Hoses laid over a steel shelf on a robot's elbow can slip off its outer edge when the arm swings. The edge needs a rail.

- Datum: the rear outer corner of the shelf's top face.
- The shelf is 3 mm mild steel, 77 mm wide. Its straight outer edge runs level for 126 mm forward, then slopes down at 30° for another 43 mm of level distance.
- The rail may be joined to the shelf only near its two ends, so that dirt can be washed out between them.
- Hoses up to 16 mm across must be held back along the whole edge.
- They push sideways with up to 50 N.
- No sharp upper corners at the ends, as hoses rub there.
- Exposed to wet quartz dust. Quantity: 200 a year.

The rail is 3 mm S235, the same as the shelf it is welded to, cut by laser and folded once into an L.

Its long wall stands against the shelf's outer edge and rises 44 mm, well over a 16 mm hose. Between the ends its lower edge lies 1 mm above the shelf, on the level part and on the slope, which leaves the slot for washing. A slot of 9 mm would let every thinner hose slip out, and the robot's air hoses are only 4 mm across. Such a hose has a 2.5 mm bore, so pressed flat it is 1.5 mm thick: it could still get under at 2 mm, but not at 1 mm. Water and dust still pass there. In front the wall covers the last 26 mm of the shelf's sloping edge for the second weld, so that no gap is left at the shelf's front end. It reaches about 13 mm past the shelf's front end.

At the rear the sheet turns inward by 36 mm and stands on the shelf. This short leg makes the wall stiff against a sideways push: 50 N at the top gives 2.2 N m, and the leg's section modulus of 3 × 36² / 6 = 648 mm³ keeps that near 3 MPa at the rear. Near the front the flat sheet bears the push alone: above the 26 mm long weld its section modulus is 26 × 3² / 6 = 39 mm³, and 50 N at a lever of 43 mm gives 55 MPa, still far below the 235 MPa at which the steel yields.

The leg's upper corner has a 20 mm radius and the wall's front one 8 mm.

The part in FreeCAD (millimetres):

```python
"""Hose guard. The origin lies on the outer edge of the shelf's top face, 7 mm ahead of its rear corner; x runs inward, y rearward and z up."""

import math
import FreeCAD as App
import Part
from FreeCAD import Vector

XY = App.Rotation()
YZ = App.Rotation(Vector(1, 1, 1), 120)
XZ = App.Rotation(Vector(1, 0, 0), 90)


def outline(points):
    """A face through corners (x, y) or (x, y, radius), counter-clockwise."""
    corners, ends, edges = [Vector(p[0], p[1], 0) for p in points], [], []
    for k, (p, point) in enumerate(zip(corners, points)):
        radius = sum(point[2:])
        if not radius:
            ends.append([p])
            continue
        back = (corners[k - 1] - p).normalize()
        on = (corners[(k + 1) % len(points)] - p).normalize()
        half = back.getAngle(on) / 2
        start = p + back * (radius / math.tan(half))
        middle = p + (back + on).normalize() * (radius / math.sin(half) - radius)
        end = p + on * (radius / math.tan(half))
        ends.append([start, middle, end])
    for a, b in zip(ends, ends[1:] + ends[:1]):
        if len(a) == 3:
            edges.append(Part.Arc(*a).toShape())
        edges.append(Part.LineSegment(a[-1], b[0]).toShape())
    return Part.Face(Part.Wire(edges))


def slab(on, points, low, high):
    """Extrudes a list of corners between two heights over a plane."""
    solid = outline(points).extrude(Vector(0, 0, high - low))
    solid.translate(Vector(0, 0, low))
    return solid.transformed(App.Placement(Vector(0, 0, 0), on).toMatrix())


# 3 mm sheet, bent along z
part = slab(XY, [(0, -180), (0, 0, 3.75), (36, 0), (36, 3), (-3, 3, 6.75), (-3, -180)], -30, 44)
# between the welds the lower edge follows the shelf, 1 mm above it
part = part.common(slab(YZ, [(4, 44), (-130, 44, 8), (-177, 0, 3), (-164, -28, 3), (-141, -15), (-141, -11.2), (-120, 1, 8), (-10, 1), (-10, 0), (4, 0)], -5, 40))
part = part.common(slab(XZ, [(-5, -30), (36, -30), (36, 44, 20), (-5, 44)], -5, 190))

result = part.removeSplitter()
Part.show(result)
```
